Magnets in a small outrunner motor need a ring behind them that closes their magnetic circuit and holds them against spin. Datum: the underside of the rotor cap's rim, measured downward.

- The cap's spigot, 26.98 mm across, reaches 2.9 mm into the ring, which is bonded to it. The last 1.5 mm of the spigot is teeth that stand between the magnets. The rim above is 29 mm across.
- Fourteen magnets lie inside, bonded, from 1.4 to 6.4 mm down. Each is 20° wide, weighs 0.29 g and has its outer face 13.48 mm from the axis. Field at that face: about 1.2 T.
- The airframe lies 11.2 mm down and must not be touched.
- Speed 28,000 rpm; the rotor should stay light.
- Open to air and dust in dry weather.
- 1,200 a year.

Only a magnetic metal will do, and mild steel S235 carries flux well. The ring is turned from tube, with bore and outside in one chucking so that the wall is even, and then blackened against rust.

The bore is 27 mm, to fit the spigot. The wall is 1 mm, flush with the cap's rim. Half of each magnet's flux passes along it: 1.2 T x 2.35 mm x 5 mm / 7 mm² = 2.0 T. That is about where this steel saturates, so a thinner wall would leak more field, and a thicker one would add mass at the largest radius.

A length of 7 mm covers the magnets with 0.6 mm to spare below and stays 4.2 mm off the airframe. Spin is no problem: the magnets pull the wall with 70 N over 7 mm², or 10 MPa, and the ring's own mass adds 13. All edges have a 0.2 mm chamfer.

The part in CadQuery (millimetres):

```python
"""Flux ring, standing on its lower end; the brief's datum, under the cap's rim, is at z = 7."""

import cadquery as cq

BELL_D = 29
RING_BORE = 27
RING_H = 7
RING_EDGE = 0.2

result = (
    cq.Workplane("XY")
    .circle(BELL_D / 2)
    .circle(RING_BORE / 2)
    .extrude(RING_H)
    .edges("%CIRCLE")
    .chamfer(RING_EDGE)
)
```
